A carriage runs under a fixed cover, and the arm it carries sits above. This part joins the two over the cover. Measure u from the carriage's front end, v from the middle, w from the bench.

Carriage: two pads at w 75, u 0 to 126, v 42.5 to 54 each side, with M4 threads at u 36, 70 and 112 and 4 mm dowels standing 5 mm high at u 53, all at v ±48.

Cover: 82 mm wide, edges at v ±41, crown at w 81; it must never be touched.

Arm bracket: a flat sole at w 94, u 65 to 150, v ±54, held by M8 bolts at u 103 and 139, v ±30, which reach 11 mm below the sole, with 4 mm dowels at u 132, v ±45. The arm's underside is at w 107.

The arm brings 31 N·m of roll about the u axis and 100 N of weight, at up to 4 m/s². Indoors, 400 a year.

The part is a short bridge: two legs on the carriage's pads and a deck over the cover. The hollow underneath follows the cover's crown with 1.5 mm of air, which a 6063-T6 extrusion gives without milling a curve. Legs, top and ends are then milled.

The deck is 11.5 mm thick at the crown. Even if all 31 N·m bent it there, over just the 61 mm where bracket and carriage overlap, the stress would be 31,000 / (61 x 11.5² / 6) = 23 MPa.

It is 150 mm long, 24 mm more than the carriage, because the rear M8 bolts sit beyond the carriage's end. Their threads go right through the deck, which is 12.7 mm thick there, so the bolts' 11 mm ends inside it. Bolts 5 mm longer would strike the cover.

Four of the six M4 screws lie under the bracket's sole, so all heads are sunk 7 mm deep. Underneath, one dowel hole is round and the other oblong, so the pair locates without binding. The bracket's dowels are pressed into the top.

CAD program (build123d, mm):

```python
"""Table. It bridges the base's cover."""

import math
from types import SimpleNamespace
from build123d import *

X = SimpleNamespace(
    length=750, width=102, height=81, wall_top=63, slot=25, cap=8, cap_foot=(0, 4), cover_half=41, cover=3, wing_top=70.5, wings=54,
    stroke=400, travelled=316, end_block=14, carriage=126,
    seat=9, rails=(-25.5, 25.5), datum_side=1, axis=47, blocks=(35, 100), deck=70, pad_top=75, pad_half=54,
    screw=15, nut=32, nut_body=41, flange=53, flange_flats=(34, 53), flange_room=50, nut_circle=42,
    bolt_v=37, buffer=8, buffer_place=(32, 31), cap_screws=(38, 33), cap_thread=4, cover_screws=(-9, 9), lead_side=1, earths=(674, 687, 700), earth_w=8)
RUN_GAP = 1.5
EDGE = 0.4
CLEARANCE = {2.5: 2.9, 3: 3.4, 4: 4.5, 5: 5.5, 6: 6.6, 8: 9}
COUNTERBORE = {3: 6, 4: 8, 5: 9}
DOWEL = 4
DOWEL_PRESS = 3.97
DOWEL_DEPTH = 5.5
DOWEL_DRILL = 3.8
DOWEL_SLOT = (5, 4.03)  # the oblong hole for the second dowel of a pair
CROWN_HALF = 18
CROWN_DROP = 2.5
CROWN_RADIUS = 60
SHOULDER_RADIUS = 6
TABLE, TABLE_TOP, TABLE_RADIUS = 150, 94, 6
TABLE_SCREWS, TABLE_SCREW_V, TABLE_SINK, TABLE_DOWEL = (36, 70, 112), 48, 7, 53
BRACKET_BOLTS = (103, 139)
BRACKET_BOLT_V = 30
BRACKET_DOWEL = (132, 45)
X.frame = Location()
TABLE_HOLES = [(u, side * TABLE_SCREW_V) for u in TABLE_SCREWS for side in (-1, 1)]
TABLE_DOWELS = [(TABLE_DOWEL, side * TABLE_SCREW_V) for side in (-1, 1)]
BRACKET_HOLES = [(u, side * BRACKET_BOLT_V) for u in BRACKET_BOLTS for side in (-1, 1)]
BRACKET_DOWELS = [(BRACKET_DOWEL[0], side * BRACKET_DOWEL[1]) for side in (-1, 1)]
UP = (0, 0, 1)
DOWN = (0, 0, -1)
BELOW = (Align.CENTER, Align.CENTER, Align.MAX)


def outline(corners):
    """A closed outline through corners (x, y) or (x, y, radius)."""
    with BuildSketch() as sketch:
        Polygon(*[c[:2] for c in corners], align=None)
        for x, y, radius in (c for c in corners if len(c) == 3):
            fillet(sketch.vertices().sort_by_distance((x, y, 0))[0], radius)
    return sketch.sketch


def symmetric(half):
    """The same from its right half, bottom to top."""
    return outline([*half, *[(-c[0], *c[1:]) for c in reversed(half)]])


def level(w, spots, way=UP):
    """Places (u, v) on a level face."""
    return Locations(*[Location(Plane((u, v, w), z_dir=way)) for u, v in spots])


def bore(d, depth, lead_in=0):
    Cylinder(d / 2, depth, align=BELOW, mode=Mode.SUBTRACT)
    if lead_in:
        Cone(d / 2, d / 2 + lead_in, lead_in, align=BELOW, mode=Mode.SUBTRACT)


def dowel_hole(d=DOWEL):
    """Reamed and blind; under size in the piece that the dowel is pressed into."""
    bore(d, DOWEL_DEPTH, EDGE)
    bore(DOWEL_DRILL, DOWEL_DEPTH + 1)


def dowel_slot(pair, grown=0):
    """The oblong hole for the second dowel of a pair; it points at the first."""
    (u0, v0), (u1, v1) = pair
    with BuildSketch() as slot:
        with Locations((u1, v1)):
            SlotOverall(*[size + 2 * grown for size in DOWEL_SLOT], rotation=math.degrees(math.atan2(v1 - v0, u1 - u0)))
    return slot.sketch


def dowel_seats(w, pair):
    """In an underside: a round hole that locates the piece, and an oblong one that only keeps it from turning."""
    with level(w, pair[:1], DOWN):
        dowel_hole()
    with level(w, pair[1:], DOWN):
        bore(DOWEL_DRILL, DOWEL_DEPTH + 1)
    extrude(Pos(0, 0, w) * dowel_slot(pair), amount=DOWEL_DEPTH, dir=UP, mode=Mode.SUBTRACT)
    extrude(Pos(0, 0, w) * dowel_slot(pair, EDGE), amount=EDGE, dir=UP, taper=45, mode=Mode.SUBTRACT)


def counterbored(d, sink, through):
    bore(COUNTERBORE[d], sink)
    bore(CLEARANCE[d], through)


def crown(grown):
    """The right half of the base cover's outer face, moved outward by grown, from its edge to its crest."""
    return [(X.cover_half + grown, X.height - CROWN_DROP + grown, SHOULDER_RADIUS + grown), (CROWN_HALF, X.height + grown, CROWN_RADIUS + grown)]


def table_section():
    shoulder, crest = crown(RUN_GAP)
    return symmetric([crest, (*shoulder[:2], SHOULDER_RADIUS - 1), (shoulder[0], X.pad_top, EDGE), (X.pad_half, X.pad_top, EDGE), (X.pad_half, TABLE_TOP, TABLE_RADIUS)])


with BuildPart() as table:
    with BuildSketch(Plane.YZ):
        add(table_section())
    extrude(amount=TABLE)
    with level(TABLE_TOP, TABLE_HOLES):
        counterbored(4, TABLE_SINK, TABLE_TOP - X.pad_top)
    with level(TABLE_TOP, BRACKET_HOLES):
        bore(8, TABLE_TOP - X.pad_top)
    with level(TABLE_TOP, BRACKET_DOWELS):
        dowel_hole(DOWEL_PRESS)
    dowel_seats(X.pad_top, TABLE_DOWELS)

result = table.part
```
